A robot's welding torch is live, at some 34 V and 350 A, and must not pass current into the arm. Design the separator between the arm's adapter, a disc 100 mm across with a 40 mm bore, and the torch's flange, which is 72 mm across with a 38 mm bore. A cable 36 mm thick runs through the middle.

On a 62 mm circle, three M4 screws in insulating bushes 6 mm across pass at 30, 150 and 270°. Two ceramic pins of 4 mm pass at 210 and 330° and locate the torch. The screws press with about 1.9 kN each. Spatter and metal dust settle on the joint. Make 60 a year.

The separator has to insulate and still hold the torch square under three tight screws. Phenolic laminate does both: 5.6 kN on about 2,700 mm² is 2 MPa, far below what it bears, and it doesn't soften near a warm torch as a common thermoplastic would. It comes as flat sheet, so the disc is simply drilled and routed from 4 mm stock.

Dust bridges a gap at its edge first. I make the disc 76 mm across, so that it stands 2 mm out all round the torch's flange and lengthens that path. The bore is 38 mm, level with the flange's own, and leaves the cable 1 mm all round.

The bush holes are 6.2 mm. The pin holes are 4.5 mm, because the pins must locate torch and adapter directly and shouldn't bear on the laminate.

The model, in OpenSCAD:

```openscad
// Torch insulator.

$fn = 96;

ADAPTER_BORE = 40;
TORCH_DISC_T = 4;  // this disc, three bushes and two ceramic pins insulate the torch from the robot
SENSOR_D = 72;
SENSOR_PCD = 62;
TORCH_BUSH_D = 6;
TORCH_DOWEL_CLEARANCE = 4.5;
SENSOR_HOLES = [30, 150, 270];  // angles on the pitch circle
TORCH_DOWEL_POINTS = [210, 330];

module holes(angles, d) {
    for (angle = angles)
        rotate(angle)
            translate([SENSOR_PCD / 2, 0])
                circle(d = d);
}

linear_extrude(TORCH_DISC_T)
    difference() {
        circle(d = SENSOR_D + 4);
        circle(d = ADAPTER_BORE - 2);
        holes(SENSOR_HOLES, TORCH_BUSH_D + 0.2);
        holes(TORCH_DOWEL_POINTS, TORCH_DOWEL_CLEARANCE);
    }
```
